A wheel axle of 20 mm diameter runs in two sealed 6204 bearings. This part keeps their inner rings apart on the axle. The facing sides of the bearings are 17 mm apart, a distance set by a sleeve between the outer rings, whose bore is 41 mm. The inner rings' flat faces reach from 22 mm diameter, where their bores are rounded off, out to 28.6 mm. The wheel's nut clamps the whole stack along the axle; allow 20 kN. The part turns with the axle, indoors, behind the bearings' seals. Four are needed a year.

The nut's force must pass from ring to ring through this sleeve and not through the balls, so its length has to match the outer sleeve's 17 mm. That makes it a turned part, parted off and then faced to length. The bore is 20.1 mm, which slides over the axle without locating on it. I make the outside 26 mm: it stays on the inner rings' faces, clear of the seals, and 7.5 mm from the outer sleeve.

Both ends have 0.3 mm chamfers, so no burr holds a ring off square. The sleeve then meets the rings from 22 to 25.4 mm, or on 127 mm², and 20 kN presses there with 158 MPa. C45 takes that well within its yield, so the clamped length stays as it was set.

The part in build123d (millimetres):

```python
"""Inner spacer."""

from build123d import *

BEARING_W = 14
BEARING_XS = (241, 272)
AXLE_D = 20
COLLAR_D = 26
BASE = (Align.CENTER, Align.CENTER, Align.MIN)


def rod(d, z0, z1, mode=Mode.ADD):
    with Locations((0, 0, z0)):
        Cylinder(d / 2, z1 - z0, align=BASE, mode=mode)


def tube(outer, inner, length, edge=0.0):
    with BuildPart() as sleeve:
        rod(outer, 0, length)
        rod(inner, 0, length, Mode.SUBTRACT)
        if edge:
            chamfer(sleeve.edges().filter_by(GeomType.CIRCLE), edge)
    return sleeve.part


SLEEVE_EDGE = 0.3
INNER_SPACER = (COLLAR_D, AXLE_D + 0.1, BEARING_XS[1] - BEARING_XS[0] - BEARING_W)

result = tube(*INNER_SPACER, SLEEVE_EDGE)
```
